When a withdrawable breaker is racked 200 mm into its cubicle, something on each side must catch the rollers that open the shutters in front of the live contacts. That is this part: two per breaker, 3000 a year, and the same piece should fit left and right.

Datum: x forward from the pole axes, z from the floor.

- It lies on the housing's flat side, which ends at x -86 and reaches up only to z 120. Two M8 threads are there, at x -48 and 21, z 106.
- The rollers are met at x -141, between 6 and 18 mm out from that side, at z 68 to 82 and z 162 to 176.
- The earthing switch's bar runs past underneath, at z 50 to 64.

There is no separate figure for the shutters' force; the whole truck is racked against 1500 N. The room is dusty and sometimes damp.

The rollers wait 55 mm behind the housing, so the part is a stiff arm that overhangs to the rear. A channel 80 mm high and 18 mm deep does this in 3 mm DC01, laser-cut, bent and zinc plated.

Each flange runs 6 mm past the web and ends in a horn, bent outward to stand 14 mm above the flange. The horns are 12 mm wide. They start 6 mm from the mounting face, where the channel's own bend ends, so each is folded from flat metal. Their free corners are rounded to 5 mm. The lower horn ends at z 68, 4 mm above the earthing bar.

Only two bolts are used, 16 mm below the middle, because the housing's side ends at z 120. The web has four 9 mm holes, placed symmetrically, so the same piece turns over for the other side.

The horns' strength is to be tested against the cubicle's shutters.

The part in CadQuery (millimetres):

```python
"""Shutter channel. Web on z = 0; its flanges end in horns that catch the shutter rollers.
x is the brief's; z here points out from the housing's side, and y = 0 lies 122 above the floor."""

import cadquery as cq

WALL = 3
CHANNEL_X0 = -135
CHANNEL_X1 = 38
CHANNEL_H = 80
CHANNEL_W = 18
CHANNEL_BOLT_XS, CHANNEL_BOLT_DROP = (-48, 21), 16


def trough(width, z, r):
    """A bar along the channel, from z up to the flange tips, with its lower edges rounded."""
    return (
        cq.Workplane("XY", origin=(CHANNEL_X0, 0, z))
        .box(CHANNEL_X1 - CHANNEL_X0, width, CHANNEL_W - z, centered=(False, True, False))
        .edges("|X and <Z")
        .fillet(r)
    )


half, horn_x, horn_h, horn_w = CHANNEL_H / 2, CHANNEL_X0 - 6, 14, CHANNEL_W - 2 * WALL

channel = trough(CHANNEL_H, 0, 2 * WALL).cut(trough(CHANNEL_H - 2 * WALL, WALL, WALL))

horn = (
    cq.Workplane("XY", origin=(0, 0, 2 * WALL))
    .moveTo(horn_x, half + horn_h)
    .lineTo(horn_x, half + WALL)
    .tangentArcPoint((2 * WALL, -2 * WALL))
    .lineTo(CHANNEL_X0 + 1, half - WALL)
    .lineTo(CHANNEL_X0 + 1, half)
    .lineTo(horn_x + 2 * WALL, half)
    .tangentArcPoint((-WALL, WALL))
    .lineTo(horn_x + WALL, half + horn_h)
    .close()
    .extrude(horn_w)
    .edges("|X and >Y")
    .fillet(5)
)

result = (
    channel.union(horn)
    .union(horn.mirror("XZ"))
    .copyWorkplane(cq.Workplane("XY"))
    .pushPoints([(x, s * CHANNEL_BOLT_DROP) for x in CHANNEL_BOLT_XS for s in (-1, 1)])
    .circle(4.5)
    .cutBlind(WALL)
)
```
